On this foot a walking robot of up to 2 kg balances during each step, with its ankle servo applying up to 0.55 N m for long periods. From the servo's shaft, which runs fore and aft 13.5 mm above the floor, the case reaches 30 mm outward, 10 inward, 10 up and down and 19 fore and aft, with M2 threads in its front and rear lids at 11.5 and 25.5 mm outward, 7 above and below the shaft, and at 25.5 level with it; bosses of up to 11.5 mm diameter stand on the lids round the shaft, discs of 20 mm diameter turn on it 20.5 to 24.5 mm ahead and behind, and round bracket ears of 10.5 mm radius swing with them at 24.5 to 25.5 mm. Two rubber pads 1 mm thick, 62 x 28 mm, go underneath, the robot's midline with the other foot beyond it is 31 mm inward, and 500 are needed yearly for level classroom tables.

The shaft is so low that the case hangs only 2.5 mm above the sole's underside, too little for the sole, a separate mount and its screw heads under the case. I make sole and mount from one blank of 1 mm aluminium 5052-H32, laser-cut and bent.

Two lugs fold up out of the sole, 38.4 mm apart, and grip the servo's lids. Both come out of one opening, with 42.4 mm between their bend lines. Two full-height lugs would need about 44 mm, so the front one is tall with four screws and the rear one lower with three. Each runs on inward as a low rib. The bracket's ears pass 1 mm above the sole.

The plan is 138 x 75.5 mm. It reaches 26 mm inward, which leaves 5 mm to the midline, and 49.5 outward, past the servo.

The side edges turn up 10.5 mm, dipping to 6.5 in the middle, and stiffen the sole beside its opening. I estimate about 85 MPa there on one foot, to be tested.

The part in build123d (millimetres):

```python
"""Left foot. The underside is z = 0, with the ankle over the origin. Two lugs for the servo are folded up out of the sole."""

from math import hypot
from build123d import *

T = 1
BEND_R = 1
SETBACK = T + BEND_R  # from the outer face of a square flange to where its bend starts
CORNER_R = 1.5
M2_HOLE = 2.4
SERVO_HALF = 19
ROW = 7
NEAR = 11.5
MID = 18.5
FAR = 25.5
SQUARE = [(u, w) for u in (NEAR, FAR) for w in (-ROW, ROW)]
CHEEK_PLAY = 0.4  # for the paint and the scatter of two bends
PLATE_OUT = SERVO_HALF + T
CHEEK_OUT = PLATE_OUT + CHEEK_PLAY / 2
PAD_T = 1
FOOT_IN, FOOT_OUT, FOOT_Y, FOOT_SIDE, FOOT_TIP, TOE_W = 26, 49.5, 2.5, 59, 69, 36
RIM_H, RIM_LOW, RIM_DIP, RIM_STEP = 10.5, 6.5, 20, 4
LUG_W, FRONT_LUG_TOP, REAR_LUG_TOP = 21, 9.5, 3  # above the ankle's axis
RIB_END, RIB_TOP, RIB_RISE, FOOT_RELIEF = -8, -6.5, 5, 2  # each lug runs on behind the disc as a low rib
ANKLE_ROLL_Z = 13.5


def bend_axes(flat, at, toward, angle):
    """The edge where a bend starts, its centre, and the plane of the next flat, with y pointing away from the bend."""
    edge = flat.location * Pos(*at) * Rot(Z=toward - 90)
    pivot = Pos(0, 0, T + BEND_R if angle > 0 else -BEND_R)
    return edge, Plane(edge * pivot), Plane(edge * pivot * Rot(X=angle) * pivot.inverse())


def bend(flat, at, toward, width, angle):
    """Adds a bend at an edge of the sheet that lies on the plane flat, and gives the next flat; a positive angle folds up."""
    edge, hinge, beyond = bend_axes(flat, at, toward, angle)
    section = Face.make_rect(width, T, Plane(edge * Pos(0, 0, T / 2) * Rot(X=90)))
    revolve(section, Axis(hinge.origin, hinge.x_dir if angle > 0 else -hinge.x_dir), abs(angle))
    return beyond


def holes(points, diameter=M2_HOLE):
    with Locations(*points):
        Circle(diameter / 2, mode=Mode.SUBTRACT)


def outline(points):
    Polygon(*points, align=None)


def both_sides(half):
    """A whole outline from its right half, given from the bottom up."""
    return half + [(-x, y) for x, y in half[::-1] if x]


def round_corners(sketch, points, radius):
    fillet([v for v in sketch.vertices() if any(hypot(v.X - x, v.Y - y) < 0.01 for x, y in points)], radius)


half, middle = (FOOT_OUT + FOOT_IN) / 2 - SETBACK, (FOOT_OUT - FOOT_IN) / 2
axis, root = ANKLE_ROLL_Z - PAD_T - SETBACK, CHEEK_OUT + BEND_R
high, low = RIM_H - SETBACK, RIM_LOW - SETBACK
inner, outer = MID - LUG_W / 2, MID + LUG_W / 2
lug_x, lug_w = (outer + RIB_END) / 2, outer - RIB_END
rim = both_sides([(FOOT_SIDE, 0), (FOOT_SIDE - high, high), (RIM_DIP + RIM_STEP, high), (RIM_DIP, low)])
with BuildPart() as foot:
    with BuildSketch():
        with Locations((middle, FOOT_Y)):
            outline(both_sides([(TOE_W / 2, -FOOT_TIP), (half, -FOOT_SIDE), (half, FOOT_SIDE), (TOE_W / 2, FOOT_TIP)]))
        with Locations((lug_x, 0)):
            Rectangle(lug_w, 2 * root, mode=Mode.SUBTRACT)
            with GridLocations(lug_w + FOOT_RELIEF, 0, 2, 1):
                SlotOverall(2 * root + FOOT_RELIEF, FOOT_RELIEF, rotation=90, mode=Mode.SUBTRACT)
    extrude(amount=T)
    for s in (-1, 1):
        with BuildSketch(bend(Plane.XY, (middle + s * half, FOOT_Y), 90 - s * 90, 2 * FOOT_SIDE, 90)) as edge:
            outline(rim)
            round_corners(edge, [p for p in rim if p[1]], 2)
        extrude(amount=T)
    for s, top, screws in ((-1, FRONT_LUG_TOP, SQUARE), (1, REAR_LUG_TOP, [(NEAR, -ROW), (FAR, -ROW), (FAR, 0)])):
        laid = lambda points: [(s * (lug_x - u), axis + w) for u, w in points]
        free = [(outer, top), (inner, top), (inner, RIB_TOP + RIB_RISE), (inner - RIB_RISE, RIB_TOP), (RIB_END, RIB_TOP)]
        with BuildSketch(bend(Plane.XY, (lug_x, s * root), -s * 90, lug_w, 90)) as lug:
            outline(laid([(RIB_END, -axis), (outer, -axis)] + free)[::-s])
            round_corners(lug, laid(free), CORNER_R)
            holes(laid(screws))
        extrude(amount=T)

result = foot.part
```
